- Holds the main battery down in the back pack of a wearable robot.
- Battery: 166 long, 86 wide, 66 high, 1.4 kg, in a hard plastic case.
- It stands on a 6 mm rubber mat on a flat metal plate, the datum. A 6 mm foam pad goes on top and should be squeezed by about 2 mm.
- In use the plate is upright on the wearer's back, with the battery's length level. Hook-and-loop between mat and battery, counted in the mat's 6 mm, keeps the battery from sliding down.
- Fixing: two M4 studs stand up from the plate, 193 mm apart, on the battery's long centre line.
- The plate ends 108 mm from the battery's middle on either side.
- The pack's lid is 80 mm above the plate.
- Walking shakes it, and the wearer may fall.
- Technicians change the battery with a hand tool.
- One in each machine, 100 a year.

A strap of sheet metal over the battery does this with two nuts. It only presses the battery onto its mat; the hook-and-loop there keeps it from sliding down from under the strap. I laser cut a strip 25 mm wide from 1.5 mm 5052-H32 and bend it four times into a hat. This alloy takes the 2 mm inside radius without cracking, and at 100 a year it needs no press tool.

The inside height sets the grip: 6 + 66 + 6 - 2 = 76 mm above the plate, so the foam is squeezed by 2 mm once the feet are down. The top then lies at 77.5 mm, 2.5 mm under the lid.

The strap is a soft spring, though: its top bows by about 1 mm for every 14 N, with the legs bending along. So the foam must be a soft one, or the strap takes up much of the 2 mm. In a fall on the back, 14 x 2.5 = 35 N, only 2.5 times the battery's weight, brings the top against the lid, which has to hold the battery from there on. The strap is then at about 60 MPa and springs back.

Inside, the hat is 170 mm long. That leaves 2 mm at each end of the battery, for its tolerance and for lifting the clamp off. The feet are 16 mm long with 4.5 mm holes for the studs, and the strip's corners are rounded to 3 mm, to spare the wires nearby.

The model, in FreeCAD:

```python
"""Main clamp."""

import FreeCAD as App
import Part
from FreeCAD import Vector

CLEARANCE = {2.5: 2.9, 3: 3.4, 4: 4.5, 5: 5.5, 6: 6.6, 8: 9}  # ISO 273
MAIN_BATTERY = (166, 86, 66)
CRADLE_T, CLAMP_T, CLAMP_R, CLAMP_W, CLAMP_FOOT, CLAMP_PLAY = 6, 1.5, 2, 25, 16, 2
CLAMP_PAD_T = 6
CLAMP_SQUEEZE = 2


def cross_section(corners, y):
    """A face across y from right-angled corners (x, z, radius)."""
    points = [Vector(x, y, z) for x, z, r in corners]
    stretches = []
    for i, (x, z, r) in enumerate(corners):
        p = points[i]
        start = p + (points[i - 1] - p).normalize() * r
        end = p + (points[(i + 1) % len(points)] - p).normalize() * r
        stretches.append((start, end))

    edges = []
    for i, (start, end) in enumerate(stretches):
        edges.append(Part.LineSegment(stretches[i - 1][1], start).toShape())
        r = corners[i][2]
        if r > 0:
            center = start + end - points[i]
            middle = center + (points[i] - center).normalize() * r
            edges.append(Part.Arc(start, middle, end).toShape())
    return Part.Face(Part.Wire(edges))


def clamp(size):
    """A hat section over a battery; nuts draw its feet onto the chassis."""
    height = size[2] + CRADLE_T + CLAMP_PAD_T - CLAMP_SQUEEZE
    outside = CLAMP_FOOT + CLAMP_R
    inside = outside + CLAMP_T
    length = 2 * inside + size[0] + 2 * CLAMP_PLAY
    outer_r = CLAMP_R + CLAMP_T

    profile = cross_section([
        (0, 0, 0),
        (inside, 0, outer_r),
        (inside, height, CLAMP_R),
        (length - inside, height, CLAMP_R),
        (length - inside, 0, outer_r),
        (length, 0, 0),
        (length, CLAMP_T, 0),
        (length - outside, CLAMP_T, CLAMP_R),
        (length - outside, height + CLAMP_T, outer_r),
        (outside, height + CLAMP_T, outer_r),
        (outside, CLAMP_T, CLAMP_R),
        (0, CLAMP_T, 0),
    ], -CLAMP_W / 2)
    body = profile.extrude(Vector(0, CLAMP_W, 0))

    # Round the corners of the feet
    corners = [e for e in body.Edges if abs(e.Length - CLAMP_T) < 1e-4]
    body = body.makeFillet(3, corners)

    holes = [Part.makeCylinder(CLEARANCE[4] / 2, CLAMP_T + 2, Vector(x, 0, -1))
             for x in (CLAMP_FOOT / 2, length - CLAMP_FOOT / 2)]
    return body.cut(holes)


result = clamp(MAIN_BATTERY)
Part.show(result)
```
